- Joins two flared PFA tubes, 1 in and 3/4 in, on one axis in a chemical line. A nut at each end presses the flare on.
- Datum: a plane across the axis, large end positive.
- Flares: inside diameters 29 and 20.2 mm, wall 1.57 mm, slope 55° from the axis, at most 17 and 14 mm long. Tube bores 22.3 and 15.9 mm.
- Large nut: 1-7/16-12 UN-2B. Tight, its mouth is at +11.2 mm and its seat's outer rim (radius 14.7 mm) at +44.7 mm.
- Small nut: 1-20 UNEF-2B. Mouth at −8.1 mm, seat's outer rim (radius 10.9 mm) at −35.6 mm.
- A 1-7/16 in open spanner holds it between the nuts against 3.4 N m.
- Loads: 7.6 bar cold; the nuts press with 440 and 290 N.
- Hot acids to 175 °C, ultrapure water; no metal or lubricant.
- 10,000 a year. The shop machines and moulds plastics; its mouldings are sound to about 4 mm of wall.

Hot acids and ultrapure water call for PFA. The large thread over its bore is 7.1 mm thick, beyond the 4 mm that the shop moulds, so the body is turned dry from 43 × 15 mm tube and its hexagon milled.

The noses fill the flares at 29 and 20.2 mm. They are 18 and 15 mm long, so the tubes' cut ends stop short of the shoulders. The bores, 22.2 and 16 mm, follow the tubes, and a 7.5 mm cone joins them. The small nose is the weaker: 7.6 bar gives 3.3 MPa of hoop stress at its bore.

Each tip has a cone at 55°, parallel to the flare, ending in a land round the bore. The cone's outer edge is blended at 1 mm radius so that it does not cut the tube.

The hexagon is 36.4 mm across flats and 7.4 mm thick, which leaves 7.5 and 4.4 mm to the tight nuts. The large thread runs out into a 32.5 mm neck; the small one stops 1 mm from the hexagon.

The part in OpenSCAD (millimetres):

```openscad
/* Body. */

$fn = 96;

INCH = 25.4;
ALLOWANCE = 0.07;  // a male thread's whole form lies so far under its basic diameters: ASME B1.1 2A
HEX_AF = 36.4;  // for a 1-7/16 in spanner
HEX_T = 7.4;
HEX_FACE = HEX_T / 2;
HEX_CORNER_R = 0.8;
HEX_CHAMFER = 0.3;
NECK_D = 32.5;  // the large thread runs out into it
NECK_L = 1.2;
ROOT_R = 0.4;  // inside corners
CONE = 55;  // sealing cone, from the axis
CONE_RISE = 1 / tan(CONE);
TIP_LAND = 0.5;
TIP_BLEND_R = 1;
BORE_EDGE_R = 0.2;
REDUCER_L = 7.5;  // cone between the bores, from the hexagon's middle
eps = 0.01;

// Large end: 1-7/16-12 UN
LARGE_THREAD_D = (1 + 7 / 16) * INCH;
LARGE_PITCH = INCH / 12;
LARGE_THREAD_L = 23.5;
LARGE_NOSE_D = 29;
LARGE_NOSE_L = 18;
LARGE_BORE = 7 / 8 * INCH;  // matches the bore of 1 in tube
LARGE_TIP = HEX_FACE + LARGE_THREAD_L + LARGE_NOSE_L;

// Small end: 1-20 UNEF
SMALL_THREAD_D = INCH;
SMALL_PITCH = INCH / 20;
SMALL_THREAD_L = 17;
SMALL_NOSE_D = 20.2;
SMALL_NOSE_L = 15;
SMALL_BORE = 16;  // matches the bore of 3/4 in tube
SMALL_TIP = HEX_FACE + SMALL_THREAD_L + SMALL_NOSE_L;


function xy(c) = [c[0], c[1]];
function unit(v) = v / norm(v);

// Arc of radius r that rounds corner p between its neighbours a and b
function corner_arc(a, p, b, r) =
    let (
        u = unit(a - p),
        v = unit(b - p),
        half = acos(u * v) / 2,
        centre = p + unit(u + v) * r / sin(half),
        from = p + u * r / tan(half) - centre,
        start = atan2(from[1], from[0]),
        sweep = (180 - 2 * half) * (cross(u, v) < 0 ? 1 : -1),
        steps = ceil($fn * abs(sweep) / 360)
    )
    [for (i = [0 : steps]) centre + r * [cos(start + sweep * i / steps), sin(start + sweep * i / steps)]];

// Polygon from corners given as [radius, place, rounding]
module rounded_polygon(corners) {
    n = len(corners);
    polygon([
        for (i = [0 : n - 1])
            each corners[i][2] == 0
                ? [xy(corners[i])]
                : corner_arc(xy(corners[(i + n - 1) % n]), xy(corners[i]), xy(corners[(i + 1) % n]), corners[i][2])
    ]);
}

// Sealing cone, nose, shoulder and thread, on a foot that lies inside the hexagon
module spigot(thread_d, pitch, thread_l, nose_d, nose_l, bore, neck) {
    r = (thread_d - ALLOWANCE) / 2;
    nose_r = nose_d / 2;
    neck_r = NECK_D / 2;
    neck_end = HEX_FACE + NECK_L;
    foot_r = HEX_AF / 2 - 2 * HEX_CHAMFER;
    shoulder = HEX_FACE + thread_l;
    tip = shoulder + nose_l;
    tip_r = bore / 2 + TIP_LAND;
    start = 0.8 * pitch;  // chamfer to below the thread's root

    rotate_extrude()
        rounded_polygon(concat(
            [
                [0, tip, 0],
                [tip_r, tip, 0],
                [nose_r, tip - (nose_r - tip_r) * CONE_RISE, TIP_BLEND_R],  // sealing cone
                [nose_r, shoulder, ROOT_R],
                [r - start, shoulder, 0],
                [r, shoulder - start, 0]
            ],
            neck
                ? [[r, neck_end + r - neck_r, 0], [neck_r, neck_end, ROOT_R], [neck_r, HEX_FACE, ROOT_R]]
                : [[r, HEX_FACE, ROOT_R]],
            [[foot_r, HEX_FACE, 0], [foot_r, 0, 0], [0, 0, 0]]
        ));
}

module hexagon_profile(inset = 0) {
    offset(r = HEX_CORNER_R - inset)
        rotate(30)
            circle(r = (HEX_AF / 2 - HEX_CORNER_R) / cos(30), $fn = 6);
}

module hexagon() {
    hull() {
        linear_extrude(HEX_T, center = true)
            hexagon_profile(HEX_CHAMFER);
        linear_extrude(HEX_T - 2 * HEX_CHAMFER, center = true)
            hexagon_profile();
    }
}

// Each bore matches its tube's, and a cone joins them; the mouths flare into rounded edges
module bores() {
    small_r = SMALL_BORE / 2;
    large_r = LARGE_BORE / 2;
    e = BORE_EDGE_R;

    rotate_extrude()
        polygon(concat(
            [[0, -SMALL_TIP - eps], [small_r + e, -SMALL_TIP - eps]],
            [for (a = [270 : -15 : 180]) [small_r + e + e * cos(a), -SMALL_TIP + e + e * sin(a)]],
            [[small_r, 0], [large_r, REDUCER_L]],
            [for (a = [180 : -15 : 90]) [large_r + e + e * cos(a), LARGE_TIP - e + e * sin(a)]],
            [[large_r + e, LARGE_TIP + eps], [0, LARGE_TIP + eps]]
        ));
}

difference() {
    union() {
        hexagon();
        spigot(LARGE_THREAD_D, LARGE_PITCH, LARGE_THREAD_L, LARGE_NOSE_D, LARGE_NOSE_L, LARGE_BORE, neck = true);
        rotate([180, 0, 0])
            spigot(SMALL_THREAD_D, SMALL_PITCH, SMALL_THREAD_L, SMALL_NOSE_D, SMALL_NOSE_L, SMALL_BORE, neck = false);
    }
    bores();
}
```
